This piece joins an impact wrench's motor to its striking end. Distances run forward from its seat on the motor housing (bore 77 mm).

- Hammer case: face at 11.5; bore 72, 9.5 deep; 68 x 2 O-ring.
- Four 4.8 mm screws: 33.3 sideways, 28 up and down.
- Ring gear: 61.8 across, 12.9 wide, rear face at 23.5, with three 91° lugs 3.5 long at radius 26 to 29.8. A 62 mm circlip retains it. Torque 6.7 N m; knocks estimated up to 150.
- Bearings: 32 x 9 from 19 to 10, sliding in by hand; 28 x 8 from 5 to -3.
- Felt ring 24.8 x 2 ahead of the smaller bearing, on a 12 mm shaft.
- The rear rim, at -3, presses an air baffle at radius 37.1.

Fan air comes from behind and leaves at both sides; grease stays in front. Underneath, close the gap to the handle cover over 72°, at radius 42. 60,000 a year.

Two bearings, a gear seat and two spigots must share one axis, and air and grease must stay apart. I choose pressure die cast A380, with the seats turned afterwards: the casting gives vents and keys for nothing, and turning gives the alignment.

A 3 mm web divides the grease side from the fan side. The front register is 71.94 mm across, and its groove leaves 1.6 mm for the 2 mm O-ring, a squeeze of a fifth. The larger bearing's seat is 32.01 mm, so the bearing slides in while the gears are meshed by hand.

Three 30° keys with tapered sides stand between the ring gear's lugs and take its torque; the circlip only keeps the gear seated. The felt lies in a 24 mm pocket, 2.2 mm deep, closed by the smaller bearing.

Each side has a vent that turns the air outward, divided by two posts. A chin below closes the gap to the handle cover.

CAD program (FreeCAD, mm):

```python
"""Gear box. Z runs rearward from its seat on the motor housing, so the brief's forward distances are negative here; X points down."""

import math
import FreeCAD as App
import Part
from FreeCAD import Vector

CAST_DRAFT = 1.5
RING_X = -36.4
RING_W = 12.9
RING_R = 31
RING_LUGS = 3
KEY_ARC = 30
BEARINGS = {"6002": (15, 32, 9), "6001": (12, 28, 8), "608": (8, 22, 7)}
SPINDLE_BEARING_X = -19
FRONT_BEARING_X = -5
SPINDLE_SEAT = 32.01  # H7: the 6002 slides in, so that the teeth find their mesh by hand
JOINT_X = -11.5
CAST_STOCK = 0.4
REGISTER_R = 36
CASE_SCREWS = [(y, z) for y in (-33.3, 33.3) for z in (-28, 28)]
EAR = [(20, 34.8), (35, 33.8), (39.2, 30.5), (39.2, 25), (35, 19.5), (33, 19.5)]  # (sideways, up or down), as are the screws: along Y and X
GEAR_BOX = [(30.7, -43), (33.8, -43), (34.4, -20.5), (36.3, -20.5), (36.6, JOINT_X - CAST_STOCK, 0.5), (42.3, JOINT_X - CAST_STOCK), (42.2, -8.3), (39.8, -7), (38.9, 0), (38.75, 3), (35.9, 3),
            (35.4, -7.5, 1), (31.3, -9, 1), (30.9, -16, 1), (19.4, -16, 1), (19, -8), (17.4, -6), (17, 3), (13.7, 3), (13.3, FRONT_BEARING_X + 0.3), (12.1, FRONT_BEARING_X + 0.3), (12, -7.2, 0.5),
            (8.1, -7.2), (8, -9.3), (13.4, -9.3), (13.5, -10.3), (15.3, -10.3), (15.7, -19), (30.1, -19, 1)]
CHIN, CHIN_ARC = [(38, -8.3), (42.2, -8.3), (41.95, CAST_STOCK), (38, CAST_STOCK)], 72  # meets the handle cover's saddle
SPIGOT_R, SPIGOT_L, SEAL_X, SEAL_W, SEAL_R = 38.4, 3, -17.5, 2.5, 34.4
SPIGOT = [(SPIGOT_R - 0.8, SPIGOT_L + 1), (SPIGOT_R, SPIGOT_L - 1), (SPIGOT_R, 0)]  # with a lead-in for the housing
CIRCLIP_R, CIRCLIP_W = 32.5, 2.15  # groove to DIN 472
CIRCLIP_X = RING_X - CIRCLIP_W - 0.25

ORIGIN, Z_AXIS = Vector(0, 0, 0), Vector(0, 0, 1)


def shape(corners):
    """An outline (r, z[, corner radius]) as a face in the XZ plane."""
    points = [Vector(c[0], 0, c[1]) for c in corners]
    outline = []
    for i, point in enumerate(points):
        if len(corners[i]) < 3:
            outline.append([point])
            continue
        radius = corners[i][2]
        before = (points[i - 1] - point).normalize()
        after = (points[(i + 1) % len(points)] - point).normalize()
        half = before.getAngle(after) / 2
        middle = (before + after).normalize()
        length = radius / math.tan(half)
        outline.append([
            point + before * length,
            point + middle * (radius / math.sin(half) - radius),
            point + after * length,
        ])
    edges = []
    for i, corner in enumerate(outline):
        if len(corner) == 3:
            edges.append(Part.Arc(*corner).toShape())
        edges.append(Part.LineSegment(corner[-1], outline[(i + 1) % len(outline)][0]).toShape())
    return Part.Face(Part.Wire(edges))


def turned(corners, arc=360, start=0):
    """An outline (r, z) revolved about Z, from the start angle on."""
    return shape(corners).revolve(ORIGIN, Z_AXIS, arc).rotated(ORIGIN, Z_AXIS, start)


def ring(bore, outside, thickness, z=0):
    base = Vector(0, 0, z)
    return Part.makeCylinder(outside / 2, thickness, base).cut(Part.makeCylinder(bore / 2, thickness, base))


def rectangle(x, y, length, width):
    """Corners of a rectangle centred on (x, y)."""
    return [
        (x - length / 2, y - width / 2),
        (x + length / 2, y - width / 2),
        (x + length / 2, y + width / 2),
        (x - length / 2, y + width / 2),
    ]


def drafted(corners, foot, height, draft):
    """A counterclockwise outline (x, y) raised along Z from the foot, narrowing by the draft angle."""
    inset = abs(height) * math.tan(math.radians(draft))
    base = [Vector(x, y, foot) for x, y in corners]
    count = len(base)
    top = []
    for i, point in enumerate(base):
        u = (point - base[i - 1]).normalize()
        v = (base[(i + 1) % count] - point).normalize()
        inward = Vector(-u.y - v.y, u.x + v.x, 0) * (inset / (1 + u.dot(v)))
        top.append(point + inward + Vector(0, 0, height))
    outlines = [base, top]
    for i in range(count):
        j = (i + 1) % count
        outlines.append([base[i], base[j], top[j], top[i]])
    faces = [Part.Face(Part.makePolygon(outline + [outline[0]])) for outline in outlines]
    return Part.makeSolid(Part.makeShell(faces))


def keys(inner, outer, arc, foot, height):
    """The tapered sectors that key the ring gear in the gear box."""
    c, s = math.cos(math.radians(arc / 2)), math.sin(math.radians(arc / 2))
    taper = 6
    inset = abs(height) * math.tan(math.radians(taper))
    band = turned(
        [(inner, foot), (outer, foot), (outer - inset, foot + height), (inner + inset, foot + height)],
        2 * arc,
        -arc,
    )
    reach = 2 * outer
    wedge = drafted([(0, 0), (reach * c, -reach * s), (reach * c, reach * s)], foot, height, taper)
    sector = band.common(wedge)
    return [sector.rotated(ORIGIN, Z_AXIS, i * 360 / RING_LUGS) for i in range(RING_LUGS)]


def ears(foot, tip, draft):
    """The four screw ears, along Z."""
    ear = drafted([(z, y) for y, z in [*EAR, (30, 23), (22, 30.5)]], foot, tip - foot, draft)
    pair = [ear, ear.mirror(ORIGIN, Vector(0, 1, 0))]
    return pair + [e.mirror(ORIGIN, Vector(1, 0, 0)) for e in pair]


def cored_ear_holes(narrow, wide):
    return [Part.makeCone(2.6, 3, wide - narrow, Vector(z, y, narrow)) for y, z in CASE_SCREWS]


def gear_box_casting():
    vent = drafted(rectangle(0, 38, 38, 20), SPIGOT_L, -9.3, 14)
    funnel = Part.makeLoft(
        [
            Part.makePolygon([
                Vector(-half, y - 3, z),
                Vector(0, y, z),
                Vector(half, y - 3, z),
                Vector(half, 46, z),
                Vector(-half, 46, z),
                Vector(-half, y - 3, z),
            ])
            for z, y, half in ((-6.3, 38.3, 16.3), (-9.5, 41.4, 15.8))
        ],
        True,
        True,
    )
    # two posts
    posts = [drafted(rectangle(x, 38, 3.3, 14), -10, 14, 3) for x in (-7, 7)]
    vent = vent.fuse(funnel).cut(posts)

    inside = Part.makeCylinder(38, 20, Vector(0, 0, -15))
    # the seam of the turned body lies under an ear and a key
    body = turned(GEAR_BOX, start=127).fuse(
        [ear.cut(inside) for ear in ears(JOINT_X - CAST_STOCK, CAST_STOCK, CAST_DRAFT)]
        + [turned(CHIN, CHIN_ARC, -CHIN_ARC / 2)]
        + keys(26, 32.5, KEY_ARC, -19, RING_X + RING_W + 19 - CAST_STOCK)
    )
    return (
        body.cut(vent)
        .cut(vent.rotated(ORIGIN, Z_AXIS, 180))
        .cut(cored_ear_holes(JOINT_X - CAST_STOCK, CAST_STOCK))
    )


spindle_w, rotor_d = BEARINGS["6002"][2], BEARINGS["6001"][1]
seat, register = RING_X + RING_W, REGISTER_R - 0.03
result = (
    gear_box_casting()
    .cut(Part.makeCylinder(RING_R, seat + 44, Vector(0, 0, -44)))
    .cut(Part.makeCylinder(SPINDLE_SEAT / 2, SPINDLE_BEARING_X + spindle_w + 44, Vector(0, 0, -44)))
    .cut(ring(60, 2 * CIRCLIP_R, CIRCLIP_W, CIRCLIP_X))
    .cut(turned([(register - 0.6, -20.5), (60, -20.5), (60, JOINT_X), (register, JOINT_X), (register, -19.3)]))
    .cut(ring(2 * SEAL_R, 80, SEAL_W, SEAL_X))
    .cut(turned([*SPIGOT, (60, 0), (60, SPIGOT_L + 1)], start=90))  # seam in the vent
    .cut(Part.makeCylinder(rotor_d / 2, SPIGOT_L - FRONT_BEARING_X, Vector(0, 0, FRONT_BEARING_X)))
    .removeSplitter()
)
Part.show(result)
```
